Turned by hand, this nut raises the stage of a hardness tester on a screw that can't turn.

Datum: the top of its thrust bearing, on the screw's axis; z up.
- Screw: Tr38x3, steel.
- Bearing: top washer 47 x 65 mm, in a guide bored 65.5 mm up to z 10.
- Inside, the guide's 44.95 mm neck rises to z 7, with a 4 mm felt ring on top.
- Two bronze segments of 70° each, 53 mm inside, 5 thick, their middle at z 5.5, limit the nut's lift to 0.15 mm. It mustn't rest on them.
- Four spokes at quarter turns, at z 19.5: 8 mm shanks that start at radius 31, with M6 stems 7.5 long.
- A 6 x 6 mm press-in oiler feeds the thread.
- Load: 100 N down. At the lower stop, 56 N at a spoke's end, radius 77, pulls the nut up with 56 x 77/(18.25 x 0.181) = 1.3 kN.
- 400 a year.

A collar with thread and spokes stands above the guide, and a skirt goes down to the bearing.

The skirt is 62 mm outside and runs on the neck with a 45.1 mm bore. Its groove, 5.85 mm wide, leaves 0.15 under the segments as float and 0.7 above, so the nut can't rest on them. The lip below is 2.85 mm thick. At the lower stop it bends with 1,300 x 2.75/(63.5 x 2.85²/6) = 42 MPa, which cast iron stands.

The collar is 72 mm across, so it covers the bearing's 65.5 mm mouth. In its 15.5 mm height are almost four full turns of thread. Each spoke's shank sits 5 mm deep in an 8 mm seat, which keeps the bending off its M6 stem. Between two spokes, the oiler's hole leads on to the thread.

Cast iron runs well on a steel screw, as its graphite helps the oil. Skirt, groove and thread are turned in one chucking, so they run true together.

The model, in FreeCAD:

```python
"""Elevating nut. z = 0 is its collar's underside, 11 mm above the bearing's top."""

import math
import FreeCAD as App
import Part
from FreeCAD import Vector

UP = Vector(0, 0, 1)
SIDES = (-1, 1)
ORIGIN = Vector(0, 0, 0)


def sin(degrees):
    return math.sin(math.radians(degrees))


def cos(degrees):
    return math.cos(math.radians(degrees))


def tan(degrees):
    return math.tan(math.radians(degrees))


SCREW_D = 38
LEAD = 3
SCREW_FOOT = 92
THREAD_DEPTH, THREAD_ROOT, SCREW_CHAMFER = 1.75, 1, 2  # the groove's depth, and its width at the root
THRUST_BORE = 45
THRUST_H = 14
THRUST_Z = 166
NUT_Z, NUT_D, NUT_H = 191, 72, 15.5
NUT_SKIRT, NUT_SKIRT_D, NUT_SKIRT_BORE = NUT_Z - THRUST_Z - THRUST_H, 62, THRUST_BORE + 0.1  # it stands on the bearing and runs on the neck
KEEPER_Z = 185.5
KEEPER_T = 5
KEEPER_GROOVE = 52
KEEPER_PLAY = (0.15, 0.7)  # under them the nut's float; over them room for it to stand on the lowest bearing
KEEPER_FLANKS = [KEEPER_Z - NUT_Z + s * (KEEPER_T / 2 + play) for s, play in zip(SIDES, KEEPER_PLAY)]
SPOKE_D = 8
SPOKE_Z = 8.5
SPOKE_SEAT = 31
SPOKE_THREAD = 8.5
SPOKE_ANGLES = (0, 90, 180, 270)
OILER, OILER_ANGLE, OIL_WAY = (6, 6, 4), 135, 2  # its diameter, length and ball; its place on the nut; the hole to the thread
WHEEL_POSE = 4
NUT_BORE, NUT_ROOT, NUT_GROOVE = SCREW_D - LEAD, THREAD_ROOT + 0.06, (SCREW_FOOT - NUT_Z + LEAD / 2 + LEAD * WHEEL_POSE / 360) % LEAD
GRIP = 0.02  # a press fit's interference
METRIC = {2: (0.4, 2.4, 3.8, 1.5), 2.5: (0.45, 2.9, 4.5, 2), 3: (0.5, 3.4, 5.5, 2.5), 4: (0.7, 4.5, 7, 3), 5: (0.8, 5.5, 8.5, 4), 6: (1, 6.6, 10, 5), 8: (1.25, 9, 13, 6), 10: (1.5, 11, 16, 8)}


def outline(points):
    """A closed wire through (r, z) corners in the XZ plane."""
    corners = [Vector(r, 0, z) for r, z in points]
    return Part.makePolygon(corners + corners[:1])


def turned(profile):
    """A profile of (r, z) corners, revolved about z."""
    return Part.Face(outline(profile)).revolve(ORIGIN, UP, 360)


def drill(shape, d, depth, point, way):
    return shape.cut(Part.makeCylinder(d / 2, depth, point, way))


def ream(shape, d, depth, point, way):
    """A hole that a dowel or bush is pressed into."""
    return drill(shape, d - GRIP, depth, point, way)


def tap(shape, d, depth, point, way):
    """A blind thread, with its core hole two and a half pitches deeper."""
    pitch = METRIC[d][0]
    shape = drill(shape, d, depth, point, way)
    return drill(shape, d - pitch, depth + 2.5 * pitch, point, way)


def thread_groove(shape, root, mouth, width, levels):
    """Cuts a right-hand 30 degree groove between two radii, so wide at its root: one turn of the lead at each level."""
    flare = width / 2 + abs(mouth - root) * tan(15)
    section = [(root, -width / 2), (mouth, -flare), (mouth, flare), (root, width / 2)]
    path = Part.makeHelix(LEAD, LEAD, min(root, mouth))
    turn = Part.Wire(path.Edges).makePipeShell([outline(section)], True, True)
    return shape.cut([turn.translated(Vector(0, 0, z)) for z in levels])


OILER_OUT = Vector(cos(OILER_ANGLE), sin(OILER_ANGLE), 0)
OILER_MOUTH = OILER_OUT * (NUT_D / 2) + Vector(0, 0, SPOKE_Z)
OILER_DEPTH = OILER[1] + 1

r, bore, skirt, seat, root = NUT_D / 2, NUT_BORE / 2, NUT_SKIRT_D / 2, NUT_SKIRT_BORE / 2, KEEPER_GROOVE / 2
low, high = KEEPER_FLANKS
part = turned([(bore, NUT_H - SCREW_CHAMFER), (bore, SCREW_CHAMFER), (bore + SCREW_CHAMFER, 0), (seat, 0), (seat, 0.5 - NUT_SKIRT), (seat + 0.5, -NUT_SKIRT), (skirt, -NUT_SKIRT),
               (skirt, low), (root, low), (root, high), (skirt, high), (skirt, 0), (r - 0.5, 0), (r, 0.5), (r, NUT_H - 0.8), (r - 0.8, NUT_H), (bore + SCREW_CHAMFER, NUT_H)])
part = thread_groove(part, bore + THREAD_DEPTH, bore - 0.3, NUT_ROOT, [NUT_GROOVE + LEAD * k for k in range(-2, 6)])
for angle in SPOKE_ANGLES:
    out = Vector(cos(angle), sin(angle), 0)
    seat = out * SPOKE_SEAT + Vector(0, 0, SPOKE_Z)
    part = drill(part, SPOKE_D, r - SPOKE_SEAT + 1, seat, out)
    part = tap(part, 6, SPOKE_THREAD, seat, out * -1)
part = ream(part, OILER[0], OILER_DEPTH + 1, OILER_MOUTH + OILER_OUT, OILER_OUT * -1)
part = part.cut(Part.makeCone(OILER[0] / 2 - 0.1, 0, 0.29 * OILER[0], OILER_MOUTH - OILER_OUT * OILER_DEPTH, OILER_OUT * -1))  # the drill's point
part = drill(part, OIL_WAY, r - bore + 1, OILER_MOUTH, OILER_OUT * -1)

result = part
Part.show(result)
```
